This member is half of a camping chair's front scissor cross and also holds up the front end of an armrest. One piece must serve left and right. Datum: its foot rivet, with x outward toward its arm and z up, chair open.

- 5 mm rivets, square to the xz plane, at (0, 0), (192.4, 185.8) and (384.8, 371.6).
- Between z = 385 and 395 it passes through slots 16.5 mm wide, in line with the rivets, that end near x = 416.
- The armrest's cloth pocket lies level at z = 531, with a 4 mm blind rivet from below at x = 552.4. Its sewn end is at x = 587.4, after 16 mm of seam; a plug with a 3 mm head closes the member.
- Loads: 125 N down at the top rivet; separately, a hand's 200 N down on the member's end.
- Rain and dew; 400,000 a year.

A 16 mm tube fits the slots, and one length of it can be both brace and arm. It follows the rivet line at 44° until it is clear of the slots, steepens to 58° and then turns level. Carried on at 44°, it would reach the arm's height only at x = 550, with no straight left for the pocket. The steeper part leaves 47 mm.

The hand is the worst load: 200 N × 187 mm from the top rivet is 37 Nm. With a 1 mm wall that makes 229 MPa, so I use S355 steel, which yields at 355. The 5.3 mm rivet holes go through the tube's sides, near the neutral axis of this bending. A sideways pull finds them at the worst place, and there the tube is weaker.

Both bends have a 40 mm radius, 2.5 diameters, for one bending tool. They lie in one plane, so the piece turned round fits the other side. Powder coat keeps off rust.

The model, in CadQuery:

```python
"""Arm brace."""

from math import cos, radians, sin, tan
import cadquery as cq

TUBE, TUBE_WALL = 16, 1
BRACE_PITCH, BRACE_TAIL = 535, 8.5  # from foot rivet to top rivet, and past the foot rivet
OPEN = 44
ARM_RISE, ARM_BEND_R = 58, 40  # the arm brace's angle above the seat; both its bends
KNEE_X, ARM_Z = 229, 548
POCKET_RIVET_X = 360
RIVET_HOLE = 5.3
BLIND_HOLE = 4.2
CAP_HEAD = 3
PIVOT_Z = 17
BINDING = 8
ARM_X = 395
SPAN = BRACE_PITCH * cos(radians(OPEN))
END_ROOM = TUBE / 2 + BINDING  # cloth past a tube's cap: to close over it, and for the seam
ARM_TIP_X = ARM_X - END_ROOM - CAP_HEAD
BRACE_HOLES = [0, BRACE_PITCH / 2, BRACE_PITCH]
KNEE_Z = (KNEE_X + SPAN / 2) * tan(radians(OPEN))
ARM_PATH = [(-BRACE_TAIL * cos(radians(OPEN)), 0, -BRACE_TAIL * sin(radians(OPEN))), (KNEE_X + SPAN / 2, 0, KNEE_Z),
            (KNEE_X + SPAN / 2 + (ARM_Z - PIVOT_Z - KNEE_Z) / tan(radians(ARM_RISE)), 0, ARM_Z - PIVOT_Z),
            (ARM_TIP_X + SPAN / 2, 0, ARM_Z - PIVOT_Z)]

path = cq.Wire.makePolygon([cq.Vector(*p) for p in ARM_PATH]).fillet(ARM_BEND_R)
tube_end = cq.Plane(origin=ARM_PATH[0], xDir=(0, 1, 0), normal=(cos(radians(OPEN)), 0, sin(radians(OPEN))))
brace = cq.Workplane(tube_end).circle(TUBE / 2).circle(TUBE / 2 - TUBE_WALL).sweep(path)

rivet_holes = (
    cq.Workplane("XZ")
    .transformed(rotate=(0, 0, OPEN))
    .pushPoints([(x, 0) for x in BRACE_HOLES])
    .circle(RIVET_HOLE / 2)
    .extrude(TUBE, both=True)
)
blind_hole = (
    cq.Workplane("XY", origin=(POCKET_RIVET_X + SPAN / 2, 0, ARM_Z - PIVOT_Z))
    .circle(BLIND_HOLE / 2)
    .extrude(-TUBE)
)

result = brace.cut(rivet_holes).cut(blind_hole)
```
